- Purpose: hangs one leg of a standing show figure from its pelvis. The leg is set by hand and then clamped.
- Datum: the hip axis, which runs sideways.
- Above: the flat underside of the pelvis plate, 29 mm over the axis. Two M8 screws come down through it, 11 mm before and behind the axis.
- Below: a fork with a slot 20 mm wide that ends 24 mm under the axis, its bottom corners rounded to 5.5 mm. An M10 screw on the axis squeezes the fork onto the part.
- The leg weighs 5 kg. A visitor may knock the knee, 305 mm below the axis, with 100 N from any side.
- Needed: 4 a year. Indoors.

Clamping by friction needs two flat, parallel faces, so the lug is a plate milled from aluminium, 19.9 mm thick for the 20 mm slot. The fork closes the 0.1 mm when the screw is tightened.

The lower end is round, radius 20 mm, so the leg can swing about the 11 mm hole. The upper end is square, 40 mm wide, and seats on the pelvis plate. The M8 threads go 15 mm into that edge, and about 7 mm of metal stays between them and the cross hole.

The slot's rounded corners begin 18.5 mm under the axis, and at 20 mm they leave 19.6 mm, 0.3 mm less than the lug's thickness. Sharp edges would foul them, so both edges of the round end have a 2 mm chamfer, which starts 18 mm from the axis. It runs on up the sides to the top face.

A sideways knock is the worst case: 100 N x 0.305 m = 30 N m across the thin direction. At the hole, 29 x 19.9² / 6 = 1,900 mm³ remain, or 1,840 mm³ without the chamfered corners, which gives about 16.5 MPa. At the top face each M8 screw sees about 1.7 kN.

The part in build123d (millimetres):

```python
"""Hip lug. +x is up."""

import math
from collections import namedtuple
from build123d import *

WAIST_Z = 1118  # output face of the waist gear
HIP_Z = 1020
PITCH = {2.5: 0.45, 3: 0.5, 4: 0.7, 5: 0.8, 8: 1.25, 10: 1.5, 12: 1.75}
CORE = {2.5: 2.05, 3: 2.5, 4: 3.3, 5: 4.2, 8: 6.8, 10: 8.5, 12: 10.2}
CLEAR = {2.5: 2.9, 3: 3.4, 4: 4.5, 5: 5.5, 8: 9, 10: 11, 12: 13.5}
CupSet = namedtuple("CupSet", "od width circle holes length teeth_d boss bore out_circle out_n out_m hub_top hub shaft rated peak grams")
CUP_SETS = {14: CupSet(50, 6, 44, 6, 28.5, 35.56, 23, 11, 17, 6, 3, 4, 14.6, 6, 7.8, 28, (45, 18, 27)),
            17: CupSet(60, 6.5, 54, 12, 32.5, 43.18, 27.2, 11, 19, 6, 4, 4.6, 18.8, 8, 24, 54, (75, 30, 45)),
            20: CupSet(70, 7.5, 62, 12, 33.5, 50.8, 32, 16, 24, 8, 4, 4.7, 20.9, 8, 40, 82, (130, 56, 84))}
CrossedRoller = namedtuple("CrossedRoller", "bore od width pitch roller kn grams")
ROLLER_BEARINGS = {14: CrossedRoller(25, 41, 8, 32.7, 3, 3.83, (27, 19)), 17: CrossedRoller(30, 55, 10, 42.1, 3.8, 8.36, (71, 49)),
                   20: CrossedRoller(40, 65, 10, 52, 3.8, 10.6, (91, 69))}
BEARING_Z = 8
CLAMP_T = 3
INPUT_ROOM = 2.5
Belt = namedtuple("Belt", "name pitch width land back tooth small large teeth gear motor plate guard_r")
BELTS = {"Elbow": Belt("GT2", 2, 6, 0.254, 0.376, (0.55, 0.7), 20, 30, 95, 14, 40, 8, (13, 11)),
         "Waist": Belt("HTD 3M", 3, 9, 0.381, 0.8, (0.95, 1.15), 20, 40, 85, 20, 50, 12, (22.5, 13))}
LUG_T, LUG_W, LUG_SCREW_Y, SLOT_PLAY = 20, 40, (-11, 11), 0.1
LUG_CHAMFER = 2  # clears the rounded corners of the fork's slot
BELOW = (Align.CENTER, Align.CENTER, Align.MAX)


def outline(*discs):
    """What a band encloses that runs anticlockwise round these discs (x, y, radius). A negative radius is a hollow corner."""
    runs, edges = [], []
    for (x0, y0, r0), (x1, y1, r1) in zip(discs, discs[1:] + discs[:1]):
        out = math.atan2(y1 - y0, x1 - x0) - math.acos((r0 - r1) / math.hypot(x1 - x0, y1 - y0))
        normal = Vector(math.cos(out), math.sin(out))
        runs.append((Vector(x0, y0) + normal * r0, Vector(x1, y1) + normal * r1))
    for (a, b), (c, _) in zip(runs, runs[1:] + runs[:1]):
        edges.append(Edge.make_line(a, b))
        if (c - b).length > 1e-6:
            edges.append(Edge.make_tangent_arc(b, (b - a).normalized(), c))
    return Face(Wire(edges))


def facing(angle, x, y, z):
    """A place on an upright face that looks toward this angle."""
    return Pos(x, y, z) * Rot(0, 0, angle) * Rot(0, 90, 0)


def drill(places, d, depth):
    with Locations(*places):
        Cylinder(d / 2, depth, align=BELOW, mode=Mode.SUBTRACT)


def tap(places, m, depth, through=False):
    drill(places, m, depth)
    if not through:
        drill(places, CORE[m], depth + 3 * PITCH[m])


def gear_levels(size):
    """Heights of the flexspline's foot, the circular spline's seat and the housing's rim."""
    s = CUP_SETS[size]
    foot = BEARING_Z + ROLLER_BEARINGS[size].width + CLAMP_T
    return foot, foot + s.length - s.hub_top - s.width, foot + s.length + INPUT_ROOM


def gear_length(size):
    return gear_levels(size)[2]


PELVIS_TOP = WAIST_Z - gear_length(20)
PELVIS_Z = PELVIS_TOP - BELTS["Waist"].plate

top, half, t = PELVIS_Z - HIP_Z, LUG_W / 2, LUG_T - SLOT_PLAY
with BuildPart() as lug:
    extrude(outline((0, 0, half), (top, -half, 0), (top, half, 0)), t, dir=(0, 0, 1))
    chamfer(lug.edges().filter_by(GeomType.CIRCLE), LUG_CHAMFER)  # it runs on up the sides
    drill([Pos(0, 0, t)], CLEAR[10], t)
    tap([facing(0, top, y, t / 2) for y in LUG_SCREW_Y], 8, 15)

result = lug.part
```
